Inside a robot's soft front flipper the skeleton widens from one pair of rods to the next, and this part joins them. The first pair ends on its inner face, 15 mm either side of the middle; the second starts on its outer face at 28.5 mm. All rods are hexagons 7 mm across flats with M4 threads 14 mm deep in their ends. A jammed flipper puts 4.2 N m of bending through the joint. Silicone is cast round everything, and at this place the flipper is 19 mm thick and reaches at least 40 mm to each side. Ten are needed a year, for use in sea water.

Because the rods don't line up, their bending twists the part between them. Each side passes 2.1 N m across the 13.5 mm from one rod to the next. A section 12 mm thick and 10 mm high sees about 2,100 / (0.22 × 12 × 10²) = 8 MPa in torsion, which phenolic laminate carries.

Four 4.2 mm holes take M4 × 20 screws, two from each face. Through 12 mm of plate they reach 8 mm into the rods, twice their diameter. Each 7 mm head sits beside a rod of the other pair with about 6 mm between them, enough for a key and for the silicone to flow in.

The plate is 67 mm long, with full round ends that won't cut the soft blade. At 10 mm high it leaves 4.5 mm of silicone above and below its middle, and less toward its ends. It is routed from thick sheet in light passes.

The part in CadQuery (millimetres):

```python
"""Root cross plate."""

import cadquery as cq

ROD_HOLE = 4.2
CROSS_H = 10
CROSS_PLATES = {"Root cross plate": (67, 12, (15, 28.5)), "Middle cross plate": (67, 8, (15, 28.5)),
                "Tip cross plate": (40, 8, (15,)), "Rear cross plate": (58, 8, (15, 24))}  # length, thickness, holes from the middle


name = "Root cross plate"

long, thick, holes = CROSS_PLATES[name]
result = (
    cq.Workplane("XY")
    .slot2D(long, CROSS_H)
    .pushPoints([(side * x, 0) for x in holes for side in (1, -1)])
    .circle(ROD_HOLE / 2)
    .extrude(thick / 2, both=True)
)
```
